Each of the two water inlets of a pool cleaner has a plastic flap that floats slightly: its lift gives 0.2 N·mm about the hinge. A spring must bring it back to within about 2° of shut when the pump stops, so that dirt stays in.

Requirements, measured from the hinge axis:
- It sits on the flap's hinge pin, 3.95 mm across, between the flap's edge and a rib 5.6 mm away.
- On one side it bears on top of a 3 mm peg of the flap, 14 mm from the axis and level with it.
- On the other side it rests on a ledge 14 mm out, 2.85 mm below the axis.
- The flap opens 60°; the closing torque there must stay under 10 N·mm, as the suction gives about 100.
- Chlorinated water, 0 to 45 °C.
- 100,000 a year.

The torque is tiny and the room along the pin is 5.6 mm, which suits a torsion spring wound from 0.5 mm stainless 316 spring wire. 301 is as stiff, but it has no molybdenum, and wire this thin can pit through in chlorinated water.

Five turns at 0.8 mm pitch take 4.5 mm of the pin. The coil's mean diameter is 5.2 mm, so its 4.7 mm bore stays free of the 3.95 mm pin as it winds up. Both legs are 17 mm long and reach 3 mm or so past their supports at 14 mm.

The rate is 193,000 · 0.5⁴ / (64 · 5.2 · 5.6) = 6.5 N·mm per radian, counting the legs as half a turn. Wound by 2° it gives 0.23 N·mm, just above the flap's lift. With the flap shut, the leg on the peg slopes 18°.

A leg that has this slope when free leaves no preload, and misses the 2°. The coil can rise 0.375 mm before it bears on the pin, which lets the peg up 0.75 mm and the flap open 3° against no torque; the flap then comes to rest about 5° open. So the leg's free slope is 3°, and fitting winds the spring by 15°. Less the 3° of play, that gives 1.4 N·mm with the flap shut, which holds it there against its lift of 0.2, and 8.1 N·mm at 60°, still under 10. The wire then sees 32 · 8.1 / (π · 0.5³) = 660 MPa, modest for hard-drawn spring wire. The free angle may be 10° out either way: at worst that leaves 0.23 N·mm with the flap shut, or gives 9.3 N·mm at 60°.

The model, in CadQuery, which shows the spring free, before it is fitted:

```python
"""Flap spring, wound from stainless 316 spring wire."""

import math
import cadquery as cq

FLAP_PIN_D = 4
FLAP_PEG = 14
SPRING_WIRE = 0.5
SPRING_R = 2.6
SPRING_PITCH = 0.8
SPRING_TURNS = 5
SPRING_LEG = 17
SPRING_PRELOAD = 15  # degrees by which fitting winds the spring
SPRING_RISE = math.degrees(math.asin((SPRING_R + FLAP_PIN_D / 2 - 0.5 + SPRING_WIRE / 2) / FLAP_PEG)) - SPRING_PRELOAD  # the free slope of the leg that goes on the flap's peg


def spring_path():
    """From the leg on the flap's peg, through the coil, to the leg on the ledge. The coil lies about Z, the hinge axis; +Y points down."""
    turns = SPRING_TURNS + SPRING_RISE / 360
    helix = cq.Wire.makeHelix(SPRING_PITCH, SPRING_PITCH * turns, SPRING_R, lefthand=True)
    coil = helix.rotate(cq.Vector(0, 0, 0), cq.Vector(0, 0, 1), 90 + SPRING_RISE).Edges()[0]
    start, end = coil.positionAt(0), coil.positionAt(1)
    first, last = (cq.Vector(t.x, t.y, 0).normalized() * SPRING_LEG for t in (coil.tangentAt(0), coil.tangentAt(1)))
    return cq.Wire.assembleEdges([cq.Edge.makeLine(start - first, start), coil, cq.Edge.makeLine(end, end + last)])


path = spring_path()
result = (
    cq.Workplane(cq.Plane(origin=path.positionAt(0), normal=path.tangentAt(0)))
    .circle(SPRING_WIRE / 2)
    .sweep(path, transition="transformed")
)
```
